The track's idler is held in a sliding fork, and this is one of its two sides. Positions are from the idler's axle, rearward, and from the track's middle plane, outward.

The arm bears on a seal collar, 60 mm across, whose face is at 61 mm. The axle has an M12 thread in its end and stops 0.2 mm short of that face, so that the bolt clamps the collar. A guide bush with a 12.5 mm bore sits outside the arm, and the same bolt goes through both. The frame's side plate, along which the fork slides, begins at 70 mm. A cross bar, 50 high, 20 thick and 122 long, joins both arms from 117 to 137 behind the axle. A spring pushes on it from behind.

At full recoil the spring gives 12.8 kN, shared by two arms. Mud and stones pass through. Each robot needs four, 160 a year.

There are 9 mm between the collar's face and the frame. An 8 mm plate leaves 1 mm to slide in, so the thickness is as large as the place allows.

The rest is a flat strap: 50 high to match the cross bar, running back to 137 mm so that it covers the bar's full 20 mm for the weld. The front is a full 25 mm radius round the 12.5 mm hole, so no corner can catch a stone as the fork moves.

Each arm takes 6.4 kN. Across the hole (50 - 12.5) x 8 = 300 mm² remain, which is 21 MPa, and an M12 bolt would bear at 67 MPa if clamping slipped. S355 plate cut by laser is enough. It needs no bend and no machining, and is painted after welding.

The part in build123d (millimetres):

```python
"""Fork arm. x runs rearward from the idler's axle; z = 0 is the face towards the idler, 61 mm from the track's middle plane."""

import math
from build123d import *

FORK_T, FORK_H = 8, 50
FORK_BACK = (117, 20)  # from the axle, thickness
BUSH_BORE = 12.5
CUT = Mode.SUBTRACT


def sin(angle):
    return math.sin(math.radians(angle))


def tan(angle):
    return math.tan(math.radians(angle))


def outline(corners, plane=Plane.XY):
    """A closed sketch through corners (x, y) or (x, y, radius)."""
    points, stretches = [Vector(*c[:2]) for c in corners], []
    for k, corner in enumerate(corners):
        here = points[k]
        if len(corner) < 3 or not corner[2]:
            stretches.append([here])
            continue
        back, on = (points[k - 1] - here).normalized(), (points[(k + 1) % len(points)] - here).normalized()
        half_angle, radius = back.get_angle(on) / 2, corner[2]
        reach = radius / tan(half_angle)
        stretches.append([here + back * reach, here + (back + on).normalized() * (radius / sin(half_angle) - radius), here + on * reach])
    with BuildSketch(plane) as sketch:
        with BuildLine():
            for stretch, following in zip(stretches, stretches[1:] + stretches[:1]):
                if len(stretch) == 3:
                    ThreePointArc(*stretch)
                if (following[0] - stretch[-1]).length > 1e-6:
                    Line(stretch[-1], following[0])
        make_face()
    return sketch.sketch


with BuildPart() as arm:
    with BuildSketch():
        add(outline([(-FORK_H / 2, -FORK_H / 2, FORK_H / 2), (sum(FORK_BACK), -FORK_H / 2, 2), (sum(FORK_BACK), FORK_H / 2, 2), (-FORK_H / 2, FORK_H / 2, FORK_H / 2)]))
        Circle(BUSH_BORE / 2, mode=CUT)
    extrude(amount=FORK_T)

result = arm.part
```
